- Purpose: holds the battery connector at a quadcopter's tail while the user plugs and unplugs by hand, about 60 N either way.
- Datum: level with the top of the body's flat top plate, under the front of the connector's flange; y points out along the plug, x to its right seen from above with y up the page. This point is about 4 mm beyond the plate's edge: beside the connector, the plate lies only to the right of a line from (4.1, 0.1) to (7.7, -24.9), and its front edge runs from (4.1, 0.1) by (7.5, 1) and (9.3, -3.7) to (15.6, -2).
- Fixings available: two M3 frame bolts at (13.5, -21.2) and (11.5, -8.3).
- Connector: body 15.6 × 8.2 mm, reaching 3.5 mm ahead of the flange's front and 12.5 mm behind it. The flange is 27 × 8.2 mm and 4 mm thick, with two M2.5 nuts 20.5 mm apart.
- It arrives with its two leads already soldered at both ends, so it can't be threaded through a closed hole.
- Keep clear of an aerial 9.2 mm across at (19.5, 6.3), and stay under 15 mm high, as a propeller turns close beside it, higher up.
- The battery's plug should be easy to find by feel.
- 2,000 a year.

Because the leads are already soldered, the holder is an open cradle into which the connector drops from above. It is moulded in glass-filled nylon, with a slide for the two cross holes.

- A 3 mm floor reaches back to both frame bolts. Both uprights stand beyond the plate's edge, so the floor alone carries them: 30 N on each, at 5.6 mm above the floor's middle, is 168 N·mm. At the left one this twists the floor, which on 17 × 3² / 3 = 51 mm³ is about 3 MPa. Behind the right one it bends the floor at the plate's front edge: if only the upright's own width bears it, 5.5 × 3² / 6 = 8.25 mm³, that is about 20 MPa, still modest for this nylon.
- Two uprights, 5.5 mm wide, 3 mm thick and 8.2 mm high, leave a 16 mm gap for the 15.6 mm body. They stand ahead of the flange, so unplugging pulls the flange flat against them.
- Each upright takes 30 N at 4.1 mm above the floor: 123 N·mm on 5.5 × 3² / 6 = 8.25 mm³ is 15 MPa, modest for this nylon.
- Screws through 2.7 mm holes into the flange's nuts take the push of plugging in.
- A pointed spur, 2.5 mm thick, runs out to about 18 mm under the opening and guides the battery's plug.
- The top is 11.2 mm above the plate, under the 15 mm limit.

The model, in build123d:

```python
"""Plug holder. An open cradle on two of the frame's bolts. The XT60E drops in with its leads on; its flange is screwed to two uprights, against which it is pulled."""

from build123d import *

PLY, BOARD = 12, 1.6
Z_PLATE = 30  # underside of the power board
Z_BAY = Z_PLATE + BOARD
Z_DECK = Z_BAY + PLY
Z_TOP = Z_DECK + BOARD
M3_CLEAR = 3.4
ARM_BOLTS = [(55, 89), (20.5, 79.5), (13, 110)]
TAIL_BOLT = (11.5, 123)
XT60 = (15.6, 8.2)
XT60_TAIL = 12.5
FLANGE = (27, 4)
FLANGE_PITCH = 20.5
HOLDER_AT, HOLDER_ANGLE, HOLDER_WALL, HOLDER_PLAY, M25_CLEAR = (-20.5, 134), -15, 3, 0.2, 2.7  # across its uprights the holder is as wide as the flange
SPUR_TIP, SPUR_T = (-6, 21), 2.5  # guides the battery's plug in


def outline(corners, plane=Plane.XY):
    """A face through corners (x, y) or (x, y, radius)."""
    with BuildSketch() as face:
        Polygon(*[c[:2] for c in corners], align=None)
        for c in corners:
            if len(c) > 2:
                fillet(face.vertices().sort_by_distance((*c[:2], 0))[0], c[2])
    return plane * face.sketch


TAIL_BOLTS = [(side * TAIL_BOLT[0], TAIL_BOLT[1]) for side in (1, -1)]
HOLDER_BOLTS = [(-ARM_BOLTS[2][0], ARM_BOLTS[2][1]), TAIL_BOLTS[1]]
HOLDER = Location((*HOLDER_AT, Z_TOP), (0, 0, HOLDER_ANGLE))
PLUG_Z = HOLDER_WALL + XT60[1] / 2
FLANGE_NUTS = [FLANGE_PITCH / 2, -FLANGE_PITCH / 2]
HOLDER_HOLES = [(HOLDER.inverse() * Pos(x, y, Z_TOP)).position for x, y in HOLDER_BOLTS]

(front, rear), half, gap = HOLDER_HOLES, FLANGE[0] / 2, XT60[0] / 2 + HOLDER_PLAY
floor = [(half, HOLDER_WALL), (half, 0), (rear.X + 5, rear.Y + 3, 3), (front.X + 4.5, front.Y - 4.5, 3), (front.X - 4.5, front.Y - 4.5, 4),
         (-gap, -XT60_TAIL - 2, 4), (-half, -1, 2), (-half, HOLDER_WALL)]
with BuildPart() as holder:
    extrude(outline(floor), amount=HOLDER_WALL, dir=(0, 0, 1))
    extrude(outline([(-half, HOLDER_WALL), (0, HOLDER_WALL), (*SPUR_TIP, 1.5)]), amount=SPUR_T, dir=(0, 0, 1))
    with BuildSketch(Plane.XY.offset(HOLDER_WALL)):
        with Locations(*[(side * (half + gap) / 2, HOLDER_WALL / 2) for side in (1, -1)]):
            Rectangle(half - gap, HOLDER_WALL)
    extrude(amount=XT60[1], taper=0.5)
    with Locations(front, rear):
        Hole(M3_CLEAR / 2)
    with Locations(*[Plane((x, 0, PLUG_Z), z_dir=(0, 1, 0)) for x in FLANGE_NUTS]):
        Hole(M25_CLEAR / 2)

result = holder.part
```
